This is the lower half of a robot vacuum's removable bin, which holds dust in front and mop water round the rear. Origin: robot's centre on the floor; y forward, z up, mm.

- At least 320 ml of dust below the joint; payload 0.4 kg in all. Rinsed under the tap.
- A PC top half closes it for good, watertight, at z 42.5.
- Slides in forward between walls that stand at x ±75.2 at their foot and lean outward by 0.6 degrees, with ribs 0.3 high on the right one, over a floor at z 12, until its wings meet a wall at y -102.9. Rear opening: x ±130.9; body radius 164.5.
- Dirt enters through an 86 x 12 mouth, z 26 to 38; a rubber lip presses round it at y -32.5. A rubber flap 90 x 16.8 x 0.5, glued to the inner face above the mouth, hangs over it from z 40.8 to 24 and keeps the dust in.
- Water valve: grommet for an 8 mm hole in a 2 mm wall, flange 10.6 x 1.3, at x 100, z 26.5, facing forward. Inside the tank a 4 mm silicone tube leads from it down to the lowest floor, at (30, -131).
- Magnet 6 x 3 at (-103, -108.6), from z 18 up.
- Latch at the rear centre: slider 31 wide, back plate 35.2 x 2 with its rear face at y -154, on a 6 mm spring at y -157.
- 60,000 a year.

The bin is handled wet and will be dropped in the sink, so I choose PC, which is tough and welds to the PC top. It is injection moulded.

The dust room has 2 mm walls and is 150 mm wide outside at the joint, narrowing downward as the bay does. Inside, 146 x 87.5 x 28 mm gives about 357 ml. Its floor drops to z 12.3, just above the robot's floor, because the walls beside it fix its width. The tank wraps round it and shares its wall, with its own underside at z 18. The middle 126 mm goes 2 mm lower, so that the last water collects there.

Mouth and valve seat both face forward, so their two slides pull the same way. A thicker pad behind the valve leaves the 2 mm wall its grommet needs.

The latch runs in a dry well cut off from the tank, with a groove for each edge of its plate and a peg for the spring. The magnet sits in a blind hole from below, out of the water.

The part in build123d (millimetres):

```python
"""Bin base."""

from math import acos, cos, degrees, dist, radians, sin, tan
from build123d import *

THICK, WALL, THIN = 2.5, 2, 1.8
DRAFT = 1
DEEP_DRAFT = 0.6
ROOT = 1


def pair(x, y):
    return [(x, y), (-x, y)]


def polar(r, angle, centre=(0, 0)):
    return (centre[0] + r * cos(radians(angle)), centre[1] + r * sin(radians(angle)))


MOUTH_HALF = 43
MOUTH_Z = (26, 38)
BIN_HALF, BIN_Z, Z_SEAM, R_BIN, R_BIN_TOP = 130, (18, 60), 42.5, 164.3, 163.8
R_TANK = 161.6
KEEL_HALF, Z_KEEL, BIN_GROOVE_X = 63, 16, 92.4
LATCH_HALF = 15.5
LATCH_Z = (40, 59)
LATCH_TRAVEL = 3.5
LATCH_Y = (-165, -152)
LATCH_SPRING_Y = -157
BIN_MAGNET = (-103, -108.6)
MAGNET_D = 6
MAGNET_H = 3
DUST_HALF, DUST_Y, WING_Y, Z_DUST = 75, (-124, -32.5), -103, 12.3
VALVE = (100, 26.5)


def disc(d, at=(0, 0)):
    with BuildSketch() as s:
        with Locations(at):
            Circle(d / 2)
    return s.face()


def discs(d, places):
    return [disc(d, at) for at in places]


def rect(x0, x1, y0, y1, r=0):
    with BuildSketch() as s:
        with Locations(((x0 + x1) / 2, (y0 + y1) / 2)):
            RectangleRounded(abs(x1 - x0), abs(y1 - y0), r) if r else Rectangle(abs(x1 - x0), abs(y1 - y0))
    return s.face()


def poly(points, r=0):
    with BuildSketch() as s:
        with BuildLine():
            Polyline(*points, close=True)
        make_face()
        if r:
            fillet(s.vertices(), r)
    return s.face()


def blended(points, corners, r):
    """A polygon, or an outline, in which only some of the corners are rounded."""
    with BuildSketch() as s:
        add(poly(points) if isinstance(points, list) else points)
        fillet([v for v in s.vertices() if any(dist((v.X, v.Y), at) < 0.01 for at in corners)], r)
    return s.face()


def merged(*outlines, within=(), without=()):
    with BuildSketch() as s:
        add(outlines)
        for outline in within:
            add(outline, mode=Mode.INTERSECT)
        if without:
            add(without, mode=Mode.SUBTRACT)
    return s.face()


def prism(outline, a, b, draft=0, along="Z"):
    """The outline at a, narrowing by the draft toward b. It is drawn in (x, y) along Z, (y, z) along X, (x, z) along Y."""
    plane, a, b = {"Z": (Plane.XY, a, b), "X": (Plane.YZ, a, b), "Y": (Plane.XZ, -a, -b)}[along]
    solid = Solid.extrude(outline, (0, 0, b - a))
    if draft:
        walls = [f for f in solid.faces() if abs(f.normal_at().Z) < 0.5]
        solid = solid.draft(walls, Plane.XY if b > a else -Plane.XY, draft)
    return solid.moved(plane.offset(a).location)


def listed(outlines):
    return outlines if isinstance(outlines, list) else [outlines]


def pad(outlines, a, b, draft=DRAFT, along="Z", mode=Mode.ADD):
    add([prism(outline, a, b, draft, along) for outline in listed(outlines)], mode=mode)


def pocket(outlines, a, b, draft=DRAFT, along="Z"):
    pad(outlines, a, b, draft, along, Mode.SUBTRACT)


def edges_at(solid, z):
    return [edge for edge in solid.edges() if all(abs((edge @ t).Z - z) < 0.001 for t in (0, 0.5, 1))]


def hollow(outlines, a, b, draft=DRAFT, r=ROOT):
    """A pocket whose walls meet its floor in a radius."""
    rooms = [prism(outline, a, b, draft) for outline in listed(outlines)]
    add([room.fillet(r, edges_at(room, b)) for room in rooms], mode=Mode.SUBTRACT)


def holes(d, places, a, b, along="Z"):
    pocket(discs(d, places), a, b, 0, along)


def bin_outline(radius):
    wing = [(BIN_HALF, -180), (BIN_HALF, -99.5), (BIN_HALF - 2, -95.5)]  # its tip has a lead-in
    facia = merged(disc(2 * radius), within=[poly(wing + [(-x, y) for x, y in wing[::-1]])], without=[disc(2 * radius - 2 * WALL)])
    return blended(merged(merged(disc(2 * radius), within=[rect(-180, 180, -180, WING_Y)]), facia, rect(-DUST_HALF, DUST_HALF, *DUST_Y, 4)), pair(DUST_HALF, WING_Y), ROOT)


def latch_well(more=0):
    """The dry well in which the latch slides, with a groove for each edge of its back plate."""
    return merged(rect(-LATCH_HALF - 0.55 - more, LATCH_HALF + 0.55 + more, -170, LATCH_Y[1]), rect(-LATCH_HALF - 3 - more, LATCH_HALF + 3 + more, LATCH_Y[1] - WALL - 0.35 - more, LATCH_Y[1] + 0.35 + more))


def tank_outline(less=0):
    """The tank's inner face at the seam. It goes round the latch, and round a rib at the right that matches the one behind an upright groove in the top half."""
    rib = disc(9, polar(R_TANK + 3.4, -degrees(acos(BIN_GROOVE_X / R_BIN_TOP))))
    return merged(disc(2 * (R_TANK - less)), within=[rect(-120, 120, -180, WING_Y - THIN)], without=[rect(-DUST_HALF, DUST_HALF, DUST_Y[0], 0, 4), latch_well(THIN + less), rib])


def dust_outline(less, r=None):
    return rect(less - DUST_HALF, DUST_HALF - less, DUST_Y[0] + less, DUST_Y[1] - less, r or max(4 - less, 1))


def bin_inlet():
    return prism(rect(-MOUTH_HALF, MOUTH_HALF, *MOUTH_Z, 3), 10, DUST_Y[1] - 3, 0, "Y")


def valve_seat():
    return prism(disc(8, VALVE), 10, WING_Y - 5, 0, "Y").fuse(prism(disc(11, VALVE), 10, WING_Y - 1.6, 0, "Y"))


def latch_gap():
    return prism(rect(-LATCH_HALF - 0.3, LATCH_HALF + 0.3, LATCH_Z[0] - LATCH_TRAVEL, 50, 4), -190, -160, 0, "Y")


lean = (Z_SEAM - BIN_Z[0]) * tan(radians(DEEP_DRAFT))
with BuildPart() as p:
    pad(bin_outline(R_BIN), Z_SEAM, BIN_Z[0], DEEP_DRAFT)
    pad(merged(disc(2 * (R_BIN - lean)), within=[rect(-KEEL_HALF, KEEL_HALF, -180, DUST_Y[0] + 2)]), BIN_Z[0], Z_KEEL, 0)
    pad(dust_outline(0), Z_SEAM, Z_DUST, DEEP_DRAFT)
    hollow(dust_outline(WALL), Z_SEAM, Z_DUST + WALL, DEEP_DRAFT)
    hollow(tank_outline(), Z_SEAM, BIN_Z[0] + THICK, DEEP_DRAFT)
    hollow(merged(tank_outline(0.6), within=[rect(THIN - KEEL_HALF, KEEL_HALF - THIN, -180, DUST_Y[0] - 0.8)]), BIN_Z[0] + THICK + ROOT, Z_KEEL + THICK, DEEP_DRAFT)
    # well, notch and spring peg of the latch
    pocket(merged(latch_well(), within=[disc(2 * R_BIN - 2 * THIN)]), Z_SEAM, Z_KEEL + THIN, DEEP_DRAFT)
    add(latch_gap(), mode=Mode.SUBTRACT)
    pad(disc(4.2, (0, LATCH_SPRING_Y)), Z_KEEL + 1, Z_KEEL + 8)
    pad(rect(VALVE[0] - 7, VALVE[0] + 7, WING_Y - 3.6, WING_Y - 1), BIN_Z[0] + 1, VALVE[1] + 7, DEEP_DRAFT)
    add([bin_inlet(), valve_seat()], mode=Mode.SUBTRACT)
    pad(disc(MAGNET_D + 3.4, BIN_MAGNET), BIN_Z[0] + 1, BIN_Z[0] + MAGNET_H + THIN)
    holes(MAGNET_D + 0.1, [BIN_MAGNET], BIN_Z[0], BIN_Z[0] + MAGNET_H)

result = p.part
```
